Design the panel that carries the switchgear in the feeder's control box, so that it can be wired on the bench and put in complete.

The box is 447 mm wide and 467 high inside; a rim narrows its mouth to 426 x 446. Four M5 standoffs rise 8.5 mm from its back on 396 x 350 mm; their centre, the datum, lies 33 mm above the box's centre. Cables enter through the bottom wall, and through a grommet, 52 mm across, in the back at (-155, -220). Positions are across and up from the datum:

- two DIN rails with M4 screws at -193 and 117 across, at heights 65 and -125;
- an inverter with M4 screws at (145, 11) and (201, 129);
- an M5 earth point at (175, -84);
- an M5 point for a cable clip at (148, -168).

The gear weighs about 4 kg. All of it must be earthed through the panel, and every screw must go in from the front. The box is sealed and dry; 60 a year.

With only 8.5 mm behind the panel, nobody can hold a nut there. I therefore cut holes of 5.4 for six self-clinching M4 nuts, and two of 5 for clinched M5 studs, all pressed in before wiring. A 2 mm sheet is thicker than the nuts' 0.9 mm shanks, so these stay inside it.

The material is galvanised DX51D. It conducts, so the rails and their earth terminals, where the inverter's earth wire ends, are earthed through it to one stud, and the zinc is protection enough in a dry box without any later coating.

The laser cuts outline and holes in one go; there are no folds. At 420 x 376 mm, with corners of 5, it leaves 13.5 mm on each side of the box, and passes the mouth with 3 mm on each side and 2 at the top. I keep it short at the bottom, where about 80 mm stays free for the cables that come in. Four holes of 5.5 fit the standoffs' M5 screws.

The model, in build123d:

```python
"""Gear plate, seen from the front: x runs across, y up, and z = 0 is its back. The brief's datum lies at (155, 1520)."""

import math
from build123d import *

BOX_W = 450
BOX_Y = 155
GEAR_T = 2
GEAR_STUDS = [(BOX_Y + y, z) for y in (-198, 198) for z in (1345, 1695)]
DIN_ZS = (1585, 1395)
DIN_Y = 117
DIN_SCREW_PITCH = 310
INVERTER_Y = 328
INVERTER_Z = 1590
BOX_EARTH = (330, 1436)
LOOM_STUD = (303, 1352)
Z = Vector(0, 0, 1)
LOW = (Align.CENTER, Align.CENTER, Align.MIN)
CLEAR = {4: 4.5, 5: 5.5, 6: 6.6, 8: 9, 10: 11, 12: 13.5, 16: 17.5, 20: 22}
CLINCH_HOLE = 5.4


def sin(a):
    return math.sin(math.radians(a))


def tan(a):
    return math.tan(math.radians(a))


def on(at, way=Z):
    """A place at a point, with its z along way."""
    return Location(Plane(origin=Vector(at), z_dir=Vector(way)))


def rounded(points):
    """Start, middle and end of the arc at each corner (x, y) or (x, y, radius)."""
    corners = []
    for before, here, after in zip(points[-1:] + points[:-1], points, points[1:] + points[:1]):
        p, r = Vector(*here[:2]), here[2] if len(here) > 2 else 0
        a, b = (Vector(*before[:2]) - p).normalized(), (Vector(*after[:2]) - p).normalized()
        half = a.get_angle(b) / 2
        corners.append((p + a * (r / tan(half)), p + (a + b).normalized() * (r / sin(half) - r), p + b * (r / tan(half))) if r else (p, p, p))
    return corners


def outline(points):
    """A face from corners (x, y) or (x, y, radius)."""
    corners, edges = rounded(points), []
    for (start, middle, end), following in zip(corners, corners[1:] + corners[:1]):
        if start != end:
            edges.append(Edge.make_three_point_arc(start, middle, end))
        if (following[0] - end).length > 1e-6:
            edges.append(Edge.make_line(end, following[0]))
    face = Face(Wire(edges))
    return face if face.normal_at().Z > 0 else -face


def boss(points, d, way, length, mode=Mode.ADD):
    """Adds rounds that start at points and run along way."""
    with Locations(*[on(p, way) for p in points]):
        Cylinder(d / 2, length, align=LOW, mode=mode)


def drill(points, d, way, depth):
    boss(points, d, way, depth, Mode.SUBTRACT)


def prism(face, plane, start, end, mode=Mode.ADD):
    """Extrudes a face, drawn on a plane, between two distances from it."""
    extrude(plane.offset(start) * face, end - start, dir=plane.z_dir, mode=mode)


def rectangle(w, h, r=0, at=(0, 0)):
    return outline([(at[0] + x * w / 2, at[1] + y * h / 2, r) for x, y in ((-1, -1), (1, -1), (1, 1), (-1, 1))])


DIN_SCREWS = [(DIN_Y + s * DIN_SCREW_PITCH / 2, z) for z in DIN_ZS for s in (-1, 1)]
INVERTER_SCREWS = [(INVERTER_Y + 28 * s, INVERTER_Z + 59 * s) for s in (-1, 1)]

with BuildPart() as plate:
    prism(rectangle(BOX_W - 30, 376, 5, (BOX_Y, 1520)), Plane.XY, 0, GEAR_T)
    drill([(*p, 0) for p in GEAR_STUDS], CLEAR[5], Z, GEAR_T)
    drill([(*p, 0) for p in DIN_SCREWS + INVERTER_SCREWS], CLINCH_HOLE, Z, GEAR_T)
    drill([(*BOX_EARTH, 0), (*LOOM_STUD, 0)], 5, Z, GEAR_T)

result = plate.part
```
